At the robot's tail one part has to do two things: shut the 16 kg battery in, and carry the plastic block with the charging contacts. It comes off whenever the battery is changed, so keep that quick.

Datum: midway between two chassis pads, on their top; y toward the tail, z up. The M6 threads lie at x ±80 mm.
- Battery: back face at y -20, from z 1 to 151. A handle recess in it, 130 wide and 25 deep, spans z 86 to 136.
- Contact block: 124 wide, 72 high, 36.5 deep; middle at z 82, front at y 21. Its screw holes, for M4, lie at x ±53, z 94.
- Tail panel: inner face at y 13 at the sides.

In a hard bump the battery leans on it with 157 N at z 76. We build 2,000 robots a year.

The two neighbours leave a gap for one upright plate: battery at y -20, back of the block at -15.5. A 4 mm plate fills it and leaves 0.5 mm for the battery. Folded once at the bottom, it gets a foot for the pads. S235, laser cut and zinc plated, is cheap and takes threads.

The plate is 184 mm wide and 122 mm high, so it backs the whole block. In a bump 157 N acts about 72 mm above the foot: 11 N m on 184 x 4 mm gives 23 MPa, well inside the steel's 235.

The foot ends at y 9, short of the tail panel. Two 6.6 mm holes take the M6 screws, and those two are all that hold the bracket.

The block's M4 screws go into threads in the plate itself. They lie opposite the battery's handle recess, so a screw that is slightly too long meets air, not the battery's case.

CAD program (build123d, mm):

```python
"""Charging bracket. It shuts the battery in and carries the charging block; the dock's contacts are the sprung ones.

Drawn about the robot's origin, with the axes the same way: the brief's datum lies at x 0, y 505, z 73.
"""

from build123d import *

SKIRT_TOP = 73
CHARGE_Z = 155
ROOF_Z = 104
BATTERY_Y = 407
BATTERY_SIZE = (280, 156, 150)
BATTERY_TRAY_T = 4
BRACKET_FOOT = (80, 505)
BRACKET_HALF = 92
CHARGE_BOLTS = ((53, 12), (-53, 12))                                       # their tips face the recess of the battery's handle
UP = (Align.CENTER, Align.CENTER, Align.MIN)
CLEARANCE = {3: 3.4, 4: 4.5, 5: 5.5, 6: 6.6, 8: 9, 10: 11}


def four(x, y, about=(0, 0)):
    return [(about[0] + a * x, about[1] + b * y) for a, b in ((1, 1), (-1, 1), (-1, -1), (1, -1))]


def rounded(*corners):
    """A face through corners, each ((x, y), radius)."""
    with BuildSketch() as face:
        points = [p for p, _ in corners]
        turn = sum(a[0] * b[1] - a[1] * b[0] for a, b in zip(points, points[1:] + points[:1]))
        Polygon(*(points if turn > 0 else points[::-1]), align=None)
        for point, radius in corners:
            if radius:
                fillet(face.vertices().sort_by_distance((*point, 0))[0], radius)
    return face.sketch


def prism(face, plane, length, taper=0):
    with BuildPart() as body:
        extrude(plane * face, amount=length, dir=plane.z_dir, taper=taper)
    return body.part


BRACKET_FEET = four(*BRACKET_FOOT)[:2]
BATTERY_FRONT, BATTERY_BACK = (BATTERY_Y + way * (BATTERY_SIZE[1] / 2 + 0.5) for way in (-1, 1))      # 0.5 clear of the battery's front and back; the upright plate starts at BATTERY_BACK
BRACKET_TOP = CHARGE_Z + 40
BRACKET_END = 514
CHARGE_TAPS = [(x, CHARGE_Z + v) for x, v in CHARGE_BOLTS]


def angle_plate(inside, foot, top, end, half):
    """A wall on a foot that runs along y to its end; inside is the wall's face on that side."""
    t = BATTERY_TRAY_T
    section = rounded(((inside - t, top), 0), ((inside - t, foot), 2 * t), ((end, foot), 0), ((end, foot + t), 0), ((inside, foot + t), t), ((inside, top), 0))
    return prism(section, Plane.YZ.offset(-half), 2 * half)


with BuildPart() as bracket:
    add(angle_plate(BATTERY_BACK + BATTERY_TRAY_T, SKIRT_TOP, BRACKET_TOP, BRACKET_END, BRACKET_HALF))
    with Locations(*BRACKET_FEET):
        Cylinder(CLEARANCE[6] / 2, ROOF_Z, align=UP, mode=Mode.SUBTRACT)
    with BuildSketch(Plane.XZ.offset(-BATTERY_BACK)):
        with Locations(*CHARGE_TAPS):
            Circle(2)
    extrude(amount=-BATTERY_TRAY_T, mode=Mode.SUBTRACT)

result = bracket.part
```
